This part closes the front of a bench instrument's chassis and carries its moulded front panel. Sizes are from the case's centre line (x) and the bench (z); its rear face is the datum plane. 500 a year.

- Base pan, shelf and top rail meet the rear face with M4 threads: x ±70 and ±210 at z 38; x ±60 at z 425; x 22 and 42 at z 600.5.
- The panel (PC-ABS, 3 kg) has M5 inserts at x ±240, z 62 and 602. It must stay centred as it grows and shrinks.
- Air passes behind 80 mm high louvres at z 133 and 536.5.
- A switch body, 24 mm square, needs wiring access at x -212, z 119.
- Side covers locate by 4.5 mm holes at x ±264, z 255 and 570.
- A 10 mm foam tape needs a seat at z 635.5, level with the 50 mm wide rail at x 32.
- Room inside the panel: 552 mm wide, z 22 to 636.
- One earth point.

Everything meets one plane, so a single folded sheet does the job: 1.5 mm DC01, laser cut, bent and painted black. At 500 a year that needs no press tool.

The sides are folded 15 mm forward to stiffen the sheet, which is 549 mm wide and fits between the panel's walls. At the top, two flanges fold back as the tape's seat. They leave a 51 mm gap for the 50 mm rail.

The panel's screws lie 361 mm from their common middle. Over 20 °C, PC-ABS grows there by about 361 x 0.00007 x 20 = 0.5 mm. The four 5.8 x 8.5 mm slots therefore point along the diagonals: an M5 screw can move 1.75 mm either way along the slot but only 0.4 mm across it, which keeps the panel centred.

Six 120 x 80 mm windows pass the air, with 15 mm webs between them, and a 60 mm square one clears the switch. The 4 mm holes take pressed-in studs for the covers and the earth.

CAD program (build123d, mm):

```python
"""Front frame."""

from math import atan2, degrees
from build123d import *

HALF = 280
HEIGHT = 640
SHEET = 1.5
FOOT = 20
BOTTOM = FOOT - SHEET
TOP_SEAM = 32
PAN_ROW = 38
PAN_SCREWS = (-210, -70, 70, 210)
COVER_X, COVER_ROWS = 264, (255, 570)
LEDGE = 14
TAPE_GAP = 3
TAPE_HALF = 262
RAIL_Z = HEIGHT - SHEET - TAPE_GAP
UPPER_Z = 536.5
LOWER_Z = 133
PANEL_BOSSES = [(x, z) for x in (-240, 240) for z in (62, 602)]
PANEL_SLOT = (8.5, 5.8)  # the frame's slots point at the bosses' middle: they take the panel's shrinkage and keep it centred
BUTTON_X = -212
BUTTON_Z = 119
FRAME_EARTH = (-150, 70)
SHELF_Z, SHELF_W, RAIL_W, BEAM_DROP = 460, 150, 50, 35
CUT = Mode.SUBTRACT
CLEAR = {3: 3.4, 4: 4.5, 5: 5.5, 6: 6.6}


def wall(y):
    """Upright plane at y, with x and z as its axes; it faces the front."""
    return Plane.XZ.offset(-y)


def bent(plane, points, start, end, t=SHEET, r=None):
    """A sheet whose middle runs through points, with inside radius r, from start to end along the plane's normal."""
    with BuildPart(mode=Mode.PRIVATE) as strip:
        with BuildLine(mode=Mode.PRIVATE) as middle:
            FilletPolyline(*points, radius=(r or t) + t / 2)
        with BuildSketch(plane.offset(start)):
            for side in (Side.LEFT, Side.RIGHT):
                add(Face(middle.wire().offset_2d(t / 2, side=side)))
        extrude(amount=end - start, dir=plane.z_dir)
    return strip.part


def pins(plane, points, d, depth):
    """Cutters for holes that go down from plane."""
    return [Solid.make_cylinder(d / 2, depth, Plane(plane.from_local_coords(p), z_dir=-plane.z_dir)) for p in points]


PAN_NUTS = [(x, PAN_ROW) for x in PAN_SCREWS]
SHELF_NUTS = [(x, SHELF_Z - BEAM_DROP) for x in (15 - SHELF_W / 2, SHELF_W / 2 - 15)]
RAIL_NUTS = [(TOP_SEAM + x, RAIL_Z - BEAM_DROP) for x in (15 - RAIL_W / 2, RAIL_W / 2 - 15)]
COVER_HOLES = [(x, z) for x in (-COVER_X, COVER_X) for z in COVER_ROWS]

m, half = SHEET / 2, HALF - 5.5
with BuildPart() as frame:
    add(bent(Plane.XY, [(m - half, -15), (m - half, -m), (half - m, -m), (half - m, -15)], BOTTOM + 10, HEIGHT - 10))
    for span in ((-TAPE_HALF, TOP_SEAM - RAIL_W / 2 - 0.5), (TOP_SEAM + RAIL_W / 2 + 0.5, TAPE_HALF)):  # seats for the seam's tape
        add(bent(Plane.YZ, [(-m, HEIGHT - 20), (-m, RAIL_Z - m), (LEDGE, RAIL_Z - m)], *span))
    with BuildSketch(wall(0)):  # air windows behind both grilles, and one for the switch
        with Locations((40, LOWER_Z), (0, UPPER_Z)):
            with GridLocations(135, 0, 3, 1):
                RectangleRounded(120, 80, 8)
        with Locations((BUTTON_X, BUTTON_Z)):
            RectangleRounded(60, 60, 8)
        for (x, z), (far_x, far_z) in zip(PANEL_BOSSES, reversed(PANEL_BOSSES)):
            with Locations((x, z)):
                SlotOverall(*PANEL_SLOT, rotation=degrees(atan2(far_z - z, far_x - x)))
    extrude(amount=SHEET, mode=CUT)
    for points, d in ((PAN_NUTS + SHELF_NUTS + RAIL_NUTS, CLEAR[4]), (COVER_HOLES + [FRAME_EARTH], 4)):
        add(pins(wall(-SHEET), points, d, SHEET), mode=CUT)

result = frame.part
```
